- Carries an upright motor and pump set of about 500 kg on a tube frame. Datum: the set's axis.
- Frame: two parallel 60 mm square tubes, 680 mm long, with centrelines 330 mm each side of the axis.
- The set stands on a damping ring, 550 mm outside and 420 mm inside. The ring has eight M16 threads in its underside on a 500 mm circle, the first on the centreline parallel to the tubes.
- The pump and its housing, up to 410 mm across, hang through the ring and must lift out upwards.
- Screws are reached from below.
- Six a year.

The pump has to lift out through the plate, so the opening is 420 mm, the same as the damping ring's. Round it are eight 17.5 mm clearance holes on the 500 mm circle, for M16 screws from below.

The outline covers both tubes to their outer edges: 680 × 720 mm. That gives a long weld on each tube and also braces the frame.

The weakest line runs through the opening and two screw holes, where 680 - 420 - 35 = 225 mm remain. As a beam of 660 mm span under 4.9 kN, the plate bends with 0.81 kNm there. At 20 mm thickness that is 54 MPa, low enough for mild steel S235 with a vibrating load. It is cut from plate and then drilled.

The part in FreeCAD (millimetres):

```python
"""Motor plate."""

import FreeCAD as App
import Part
from FreeCAD import Vector
from math import cos, radians, sin

CLEAR = {3: 3.4, 6: 6.6, 8: 9, 10: 11, 12: 13.5, 16: 17.5, 20: 22, 24: 26}


def polar(at, length, angle):
    return at[0] + length * cos(radians(angle)), at[1] + length * sin(radians(angle))


FRAME_TUBE = 60
FRAME_X = (1430, 2050)
FRAME_Y = (1230, 1890)
MOTOR_PLATE_T = 20
FRAME_L = FRAME_X[1] - FRAME_X[0] + FRAME_TUBE
PUMP_PCD = 500


def centred(length, width):
    return Part.makePlane(length, width, Vector(-length / 2, -width / 2, 0))


def pattern(pcd, count, at=(0, 0), start=None):
    """A bolt circle that straddles its centre lines, or has its first hole at the angle start."""
    return [polar(at, pcd / 2, (180 / count if start is None else start) + 360 * k / count) for k in range(count)]


def plate(face, t, *holes):
    """A flat piece on z = 0, with sets of through holes (diameter, places)."""
    part = face.extrude(Vector(0, 0, t))
    drills = [Part.makeCylinder(d / 2, t + 2, Vector(x, y, -1)) for d, spots in holes for x, y in spots]
    return part.cut(drills)


face = centred(FRAME_L, FRAME_Y[1] - FRAME_Y[0] + FRAME_TUBE)

result = plate(face, MOTOR_PLATE_T, (420, [(0, 0)]), (CLEAR[16], pattern(PUMP_PCD, 8, start=0)))
Part.show(result)
```
